This gear drives the belt roller of a small conveyor that draws a dummy aboard a rescue robot; one is needed a year. It sits on the roller's aluminium end, a knurled seat of 6.03 mm diameter that starts at a shoulder and is 6.2 mm long, with the conveyor's side plate 6.5 mm from that shoulder, and it meshes at 21 mm centre distance with a 24-tooth gear of module 1, 20 degrees and 4 mm width, which must turn it 4/3 times as fast. The servo on that gear stalls at 0.7 N m, a fixed wall's edge lies 11.3 mm from the roller's axis, and grit may get in.

Ratio and centre distance lead to 18 teeth of module 1, with a 20 mm tip diameter that passes the wall's edge by 1.3 mm. At stall a tooth carries 0.7 / 0.012 = 58 N, or 58 / (4 × 1 × 0.31) = 47 MPa at its root.

That is light work for steel, which I choose for the bore: it keeps its size when pressed on, and the aluminium knurl yields into it. The fit has to hold 58 N × 9 mm = 0.52 N m. A plain 6 mm bore with a 0.3 mm lead-in is enough, with no hub or screw.

The gear is as wide as its mate, 4 mm, and stays 2.5 mm off the side plate. The teeth are thinned by 0.2 mm for play. The blank is turned and then hobbed.

The part in build123d (millimetres):

```python
"""Roller gear."""

import math
from build123d import *

EDGE = 0.3  # lead-in of seats and spigots
MODULE = 1
BACKLASH = 0.2
BED_GEAR_W = 4
ROLLER_SEAT_D = 6
BELT_TEETH = (24, 18)


def polar(radius, degrees):
    return Vector(radius, 0).rotate(Axis.Z, degrees)


def gear_outline(teeth, backlash, phase=0, module=MODULE):
    """Involute teeth of 20 degrees; one stands at the angle phase."""
    pitch = module * teeth / 2
    base, root, tip = pitch * math.cos(math.radians(20)), pitch - 1.25 * module, pitch + module
    involute = lambda r: math.tan(a := math.acos(min(base / r, 1))) - a
    half = lambda r: math.degrees((math.pi * module / 2 - backlash) / 2 / pitch + involute(pitch) - involute(r))
    step = 360 / teeth
    with BuildSketch() as gear:
        with BuildLine():
            for a in (phase + k * step for k in range(teeth)):
                ThreePointArc(*[polar(r, a - half(r)) for r in (root, pitch, tip)])
                ThreePointArc(*[polar(tip, a + k * half(tip)) for k in (-1, 0, 1)])
                ThreePointArc(*[polar(r, a + half(r)) for r in (tip, pitch, root)])
                ThreePointArc(polar(root, a + half(root)), polar(root, a + step / 2), polar(root, a + step - half(root)))
        make_face()
    return gear.sketch


def rims(part, diameter, z=None):
    """The round edges of that diameter, at height z if given."""
    return [e for e in part.edges().filter_by(GeomType.CIRCLE) if abs(2 * e.radius - diameter) < 1e-4 and (z is None or abs(e.arc_center.Z - z) < 1e-4)]


with BuildPart() as gear:
    extrude(gear_outline(BELT_TEETH[1], BACKLASH), amount=BED_GEAR_W)
    Hole(ROLLER_SEAT_D / 2)
    chamfer(rims(gear, ROLLER_SEAT_D), EDGE)

result = gear.part
```
